A toy pacifier, shaped like a bone, has a raised round knob in the middle of its face. A toddler will pull and bite it.

Datum: middle of the pacifier, on the seam face of its ABS back plate; y up, z forward.

- The front shell has an opening of radius 13.7 centred at y = 5.5, cut straight at y = 10.7.
- Inside the shell, two pins of 2 mm point back at x = ±16, y = 0. Round each, a rib 8 mm long in y ends 2.45 mm above the datum.
- A locating ring on the back plate, 11.7 mm in radius about the knob's centre and cut straight at y = 8.7, stands 1.3 mm high.
- A ridge on the back plate, 0.6 mm wide and 0.3 mm high, runs under the middle of the knob's rim and melts in the weld.
- The shell stands 5 to 6 mm high at the sides of the opening and 2.6 mm at its bottom, and the knob should rise clearly above it.
- It withstands a 90 N pull forward, with no sharp edge.
- 100,000 a year.

A 90 N pull on a glossy knob shouldn't depend on one joint, so I hold it twice. Its rim is welded to the back plate by ultrasound, which is why it is ABS like the plate. Two ears also reach out under the front shell, where the ribs trap them and the pins pass through 2.2 mm holes.

The ears span 38 mm and are 8 wide and 2.4 thick, just under the ribs. If the weld gave nothing, a pull on the dome's axis, 5.5 mm above the ears, would tip the knob on its lower rim, 7.9 mm below them. Each ear would then carry up to 45 × 13.4/7.9 = 76 N at about 3.3 mm from the dome: 251 N mm over 8 × 2.4²/6 = 7.7 mm³, or 33 MPa. ABS stands that for a short pull. The thinner dome wall that they spring from is the weak spot: 8 mm of it alone would see 251/3.4 = 74 MPa, and ABS yields at 40 or so. It needs a pull test with the rim left unwelded; until it passes, count on the weld alone.

The dome is 13.4 mm in radius, a quarter millimetre or so inside the opening, and rises 11.5 mm with a soft crown. Its wall is 1.6 mm, thinning to about 1.5 at the shoulder, which avoids sink marks on a polished face and leaves 0.1 mm round the locating ring. The straight side leans 2 degrees, so that it leaves the mould cleanly. Unrounded, it would meet the dome in an edge of about 100 degrees, clear of the shell and within reach of a toddler's mouth, and miss the call for no sharp edge. So that edge is rounded to 1 mm, down both corners too. This takes 0.2 mm off each corner of the rim, which still covers the weld's ridge.

The part in CadQuery (millimetres):

```python
"""Pacifier knob."""

import math
import cadquery as cq

WALL = 1.6
DRAFT = 1
PIN_DRAFT = 0.6
PLAY = 0.2  # running clearance
KNOB_R, KNOB_Y, KNOB_FLAT, KNOB_SKIRT, KNOB_H = 13.5, 5.5, 10.5, 5, 6.5
KNOB_EARS, KNOB_PIN = (38, 8, 2.4), (16, 2)  # span, width and thickness of the ears that the front traps; x and size of its pins
KNOB_ROUND = 1  # where the straight side meets the dome


def grown(root, tip, draft=PIN_DRAFT):
    return abs(tip - root) * math.tan(math.radians(draft))


def knob(inside=0):
    r, top = KNOB_R - 0.1 - inside, KNOB_SKIRT + KNOB_H - inside
    body = (
        cq.Workplane("YZ", origin=(0, KNOB_Y, 0))  # starts the turn opposite the straight side, so that no seam crosses its edge
        .moveTo(0, 0)
        .lineTo(-r - grown(0, KNOB_SKIRT), 0)
        .lineTo(-r, KNOB_SKIRT)
        .spline(
            [(-0.7 * r, top - 0.29 * (top - KNOB_SKIRT)), (0, top)],
            tangents=[(grown(0, 1), 1), (1, 0)],
            includeCurrent=True,
        )
        .close()
        .revolve(360, (0, 0), (0, 1))
    )
    lean = math.radians(2 * DRAFT)
    side = cq.Plane((0, KNOB_FLAT - inside, 0), (1, 0, 0), (0, math.cos(lean), math.sin(lean)))
    return body.cut(cq.Workplane(side).rect(100, 100).extrude(50))


cap = knob().faces(">Y").edges("not <Z").fillet(KNOB_ROUND)  # all but the edge that lies on the back plate

# ears that reach under the front
outline = (
    cq.Sketch()
    .rect(*KNOB_EARS[:2])
    .vertices()
    .fillet(2)
    .reset()
    .push([(-KNOB_PIN[0], 0), (KNOB_PIN[0], 0)])
    .circle((KNOB_PIN[1] + PLAY) / 2, mode="s")
    .reset()
)
ears = cq.Workplane("XY").placeSketch(outline).extrude(KNOB_EARS[2])

result = cap.union(ears).cut(knob(WALL))
```
